- Job: the panel that closes one end of a press membrane. The membrane lines half a drum, and air behind it squeezes the grapes.
- Datum: the drum's axis, and the plane where its cylinder meets the dished end.
- At rest the panel lies against half of that end's inside: 35 mm straight at radius 1,000 mm, then a knuckle of 200 mm, then a crown of 2,000 mm.
- Seams: to the cylindrical panel at the datum plane; to two edge strips along lines 20 mm from a plane through the axis; to a round piece at radius 130 mm, 418 mm outboard.
- The edge strips carry the clamp holes, which lie in that plane.
- Air at 1.5 bar drives it across the drum, and a vacuum of up to 0.3 bar draws it back, many times a batch.
- Must and skins on one face; hot caustic wash; fit for food.
- 20 a year.

Under vacuum this panel has to lie flat on a surface that curves both ways. A panel cut flat would fold at the 200 mm knuckle, and those folds would be creased again in every cycle. So I give the cloth the drum end's shape beforehand: eight gores are cut flat and seamed together with laps of 20 mm, and the panel is trimmed over a block. Along its threads each gore then has to stretch by less than 2%, but its weave must also skew, by up to 11° beside the seams; the first panel, laid on the block, must show whether it does so without puckers. Stretching a single flat piece won't do: from rim to notch the dish measures 1,048 mm where a flat ring has 870 mm, and coated polyester cloth tears at about those 20%.

The material is polyester fabric coated with polyurethane on both faces, 1.2 mm thick. It bends easily, keeps air and juice apart, and can be seamed by high-frequency welding.

The panel is half a dish, 418 mm deep. Its straight edges stop 20 mm from the clamping plane, where the edge strips begin, and a round notch of 130 mm radius receives the centre piece. It has no holes of its own. Seaming the gores shifts the cloth a little, so holes are better placed in strips that are cut flat.

High-frequency welding needs a lap, and edge to edge this panel and its neighbours would have none. So I ask the designers of the cylindrical panel, the edge strips and the round piece to make each of them 20 mm wider at its seam with this panel, to lie over it. The cylindrical panel's extra 20 mm stays on the 35 mm where the drum end is still straight, so it needs no shaping. This panel itself ends at the seam lines: a lap of 20 mm on its straight edges would reach the clamp holes.

The part in CadQuery (millimetres):

```python
"""Right membrane end.

z runs outward along the drum's axis from the drum's middle. The datum plane, where the girth weld
joins cylinder and dished end, lies at z = 1750; the clamping plane is y = 0.
"""

from math import asin, cos, pi, sin
import cadquery as cq

DRUM_R = 1000  # inside
SHELL_HALF = 1750
HEAD_FLANGE, KNUCKLE_R, CROWN_R = 35, 200, 2000  # torispherical head, DIN 28011
MEMBRANE_T, MEMBRANE_HEM = 1.2, 20
BOW_R = 150
KNUCKLE_X = SHELL_HALF + HEAD_FLANGE
CROWN_ARC = asin((DRUM_R - KNUCKLE_R) / (CROWN_R - KNUCKLE_R))
CROWN_X = KNUCKLE_X - (CROWN_R - KNUCKLE_R) * cos(CROWN_ARC)  # centre of the crown's sphere
KNUCKLE_END = HEAD_FLANGE + KNUCKLE_R * (pi / 2 - CROWN_ARC)  # along the inside, from the girth weld


def run_to(r):
    """Length along the inside of a head from the girth weld to radius r."""
    return KNUCKLE_END + CROWN_R * (CROWN_ARC - asin(r / CROWN_R))


def meridian(run, out=0):
    """(x, radius) so far along the inside of a head, and so far outside it."""
    if run <= HEAD_FLANGE:
        return SHELL_HALF + run, DRUM_R + out
    if run <= KNUCKLE_END:
        a = (run - HEAD_FLANGE) / KNUCKLE_R
        return KNUCKLE_X + (KNUCKLE_R + out) * sin(a), DRUM_R - KNUCKLE_R + (KNUCKLE_R + out) * cos(a)
    a = CROWN_ARC - (run - KNUCKLE_END) / CROWN_R
    return CROWN_X + (CROWN_R + out) * cos(a), (CROWN_R + out) * sin(a)


def head_section(inner, outer, start, stop):
    """A band that follows the head's flange, knuckle and crown."""
    runs = (start, HEAD_FLANGE, KNUCKLE_END / 2, KNUCKLE_END, (KNUCKLE_END + stop) / 2, stop)
    i, o = [[meridian(run, out)[::-1] for run in runs] for out in (inner, outer)]
    return (
        cq.Workplane("XZ")
        .moveTo(*i[0])
        .lineTo(*i[1])
        .threePointArc(i[2], i[3])
        .threePointArc(i[4], i[5])
        .lineTo(*o[5])
        .threePointArc(o[4], o[3])
        .threePointArc(o[2], o[1])
        .lineTo(*o[0])
        .close()
    )


NOTCH_RUN = run_to(BOW_R - MEMBRANE_HEM)


def membrane_end():
    """Half a drum end without its edge strips, notched for the round piece."""
    head = head_section(-MEMBRANE_T, 0, 0, NOTCH_RUN).revolve(360, (0, 0, 0), (0, 1, 0))
    half = (
        cq.Workplane("XZ", origin=(0, MEMBRANE_HEM, 0))
        .rect(6 * DRUM_R, 6 * DRUM_R)
        .extrude(-2 * DRUM_R)
    )
    return head.intersect(half)


result = membrane_end()
```
